Design the floor that closes the base of a benchtop machine from below and carries its electrics. Positions are from the machine's middle and the columns' front face, x right and y rearward.

It screws to side members at x = ±282 (M4 at y = -180, -40, 120, 220) and to the front at y = -290 (x = 0, ±150). M6 studs of the feet pass at x = ±282, y = -235 and 270. The base is 600 mm wide, from y = -325 to 297, and the feet leave 14 mm below.

On it stand a 24 V supply at (150, 60), screwed from below on 50 x 150 mm; a board at (-20, -130) on six posts, 75 x 90 mm apart; three drivers at x = -195, y = -120, 10 and 140, holes 109 mm apart; a mains filter at (190, -150), holes 62 mm apart; cable clips at x = 243, y = -195, -20 and 165; and an earth stud at (235, 235). Together they weigh under 3 kg. A fan at the rear left draws out 38 m³/h, which must enter here. We build 300 a year.

The floor is a flat laser-cut sheet, 594 x 609 x 2 mm. Nothing on it needs a bend, since the side members and the front hold its edges. Galvanised steel needs no paint, so the earth stud meets bare zinc.

Drivers, filter and clips are screwed from above, into self-clinching M4 nuts in 5.4 mm holes. The board's six posts clinch into 4.2 mm holes. All these fasteners are pressed in flat, before anything is mounted. The supply has threads in its own base, so it only needs clearance holes.

Air enters through two groups of eight slots, 50 x 4 mm. One group lies between supply and drivers, the other ahead and to the right of the board, so the air crosses the board and passes the drivers on its way to the fan. The supply stands to the right of both streams and has no fan of its own, so it cools by convection into the air that the fan renews. The open area is about 31 cm², which gives 38 m³/h a speed of 3.4 m/s. The slots are 4 mm wide and face the bench, so little can fall or be poked through them.

CAD program (build123d, mm):

```python
"""Floor."""

from build123d import *

CLEAR = {3: 3.4, 4: 4.5, 5: 5.5, 6: 6.6}
CLINCH_HOLE = {3: 4.2, 4: 5.4}
HALF_W = 300
REAR_Y = 297
SIDE_W = 36
SIDE_X = HALF_W - SIDE_W / 2
FLOOR_T, FLOOR_HALF, FLOOR_FRONT = 2, 297, -312
FLOOR_SCREW_Y, FLOOR_FRONT_X, FLOOR_FRONT_Y = [-180, -40, 120, 220], [-150, 0, 150], -290
FOOT_Y = [-235, 270]
SUPPLY_AT, SUPPLY_HOLES = (150, 60), (50, 150)
FILTER_AT, FILTER_HOLES = (190, -150), 62
DRIVER_X, DRIVER_Y, DRIVER_HOLES = -195, [-120, 10, 140], 109
EARTH_AT = (235, 235)
MAINS_X = 254
MAINS_CLIP_Y = [-195, -20, 165]
MAINS_CLIP_REACH = 11
BOARD_AT = (-20, -130)
BOARD_HOLES = (150, 90)
Z = Vector(0, 0, 1)
CUT = Mode.SUBTRACT


def rod(points, way, d, length, mode=Mode.ADD):
    with Locations(*[Plane(p, z_dir=way) for p in points]):
        Cylinder(d / 2, length, align=(Align.CENTER, Align.CENTER, Align.MIN), mode=mode)


def drill(points, way, d, depth):
    rod(points, way, d, depth, CUT)


def grid(xs, ys, zs):
    """Every point that the given values make."""
    xs, ys, zs = [s if isinstance(s, list) else [s] for s in (xs, ys, zs)]
    return [(x, y, z) for x in xs for y in ys for z in zs]


def pair(apart, middle=0):
    return [middle - apart / 2, middle + apart / 2]


def row(count, pitch, middle=0):
    return [middle + (k - (count - 1) / 2) * pitch for k in range(count)]


FLOOR_HOLES = [(x, y) for x in pair(2 * SIDE_X) for y in FLOOR_SCREW_Y]
FRONT_FOOT_HOLES = [(x, FLOOR_FRONT_Y) for x in FLOOR_FRONT_X]
DRIVER_FEET = [(DRIVER_X, y) for mid in DRIVER_Y for y in pair(DRIVER_HOLES, mid)]
FILTER_FEET = [(FILTER_AT[0], y) for y in pair(FILTER_HOLES, FILTER_AT[1])]
CLIP_FEET = [(MAINS_X - MAINS_CLIP_REACH, y) for y in MAINS_CLIP_Y]
BOARD_POSTS = [(x, y) for x in row(3, BOARD_HOLES[0] / 2) for y in pair(BOARD_HOLES[1])]

with BuildPart() as floor:
    with BuildSketch():
        with Locations((0, (FLOOR_FRONT + REAR_Y) / 2)):
            RectangleRounded(2 * FLOOR_HALF, REAR_Y - FLOOR_FRONT, 3)
        with Locations((30, 70), (90, -215)):  # air inlets
            with GridLocations(10, 1, 8, 1):
                SlotOverall(50, 4, rotation=90, mode=CUT)
    extrude(amount=FLOOR_T)
    supply = grid(pair(SUPPLY_HOLES[0], SUPPLY_AT[0]), pair(SUPPLY_HOLES[1], SUPPLY_AT[1]), 0)
    drill([(*p, 0) for p in FLOOR_HOLES + FRONT_FOOT_HOLES + [EARTH_AT]] + supply, Z, CLEAR[4], FLOOR_T)
    drill(grid(pair(2 * SIDE_X), FOOT_Y, 0), Z, CLEAR[6], FLOOR_T)
    drill([(BOARD_AT[0] + x, BOARD_AT[1] + y, 0) for x, y in BOARD_POSTS], Z, CLINCH_HOLE[3], FLOOR_T)
    drill([(*p, 0) for p in DRIVER_FEET + FILTER_FEET + CLIP_FEET], Z, CLINCH_HOLE[4], FLOOR_T)

result = floor.part
```
